A 150 kg traction battery stands on the 5 mm steel floor of a vehicle and must be held down at each end. Its case is 540 mm across and 600 long; along both 540 mm ends runs a foot 30 mm wide and 8 thick, with two 11 mm holes 440 mm apart, 15 mm outside the case's end. M10 × 20 screws are to be used, driven from above, as nothing below can be reached. A hard stop of the empty vehicle pushes the battery with about 1 kN. Between the frame beams there are 680 mm. One support goes under each end, 40 a year in all.

The floor alone is too thin: 5 mm is half a diameter of thread for an M10 screw, and a nut below could not be held. So each end gets a flat bar welded on the floor, thick enough to be tapped. The M10 × 20 screw passes the 8 mm foot and has 12 mm left; a 15 mm bar takes all of that and keeps the screw's tip off the floor.

The bar is 60 wide, centred under the case's end face, so half lies under the foot and half under the case itself, and the weight does not hang on the feet. At 580 long it reaches 20 mm past the case at each side. The threaded holes sit 15 mm off its middle, in line with the feet.

S235 is ample for 1 kN. The blank is laser-cut with 6 mm corner radii, then drilled and tapped.

CAD program (build123d, mm):

```python
"""Battery rail."""

from build123d import *

RAIL, RAIL_T = (580, 60), 15
BATTERY = (540, 600, 340)
BATTERY_SCREWS = (440, 630)
BOTH = (1, -1)


def round_holes(points, diameter):
    """Holes in the sketch that is being drawn."""
    with Locations(*points):
        Circle(diameter / 2, mode=Mode.SUBTRACT)


with BuildPart() as part:
    with BuildSketch():
        RectangleRounded(*RAIL, 6)
        round_holes([(i * BATTERY_SCREWS[0] / 2, (BATTERY_SCREWS[1] - BATTERY[1]) / 2) for i in BOTH], 10)
    extrude(amount=RAIL_T)

result = part.part
```
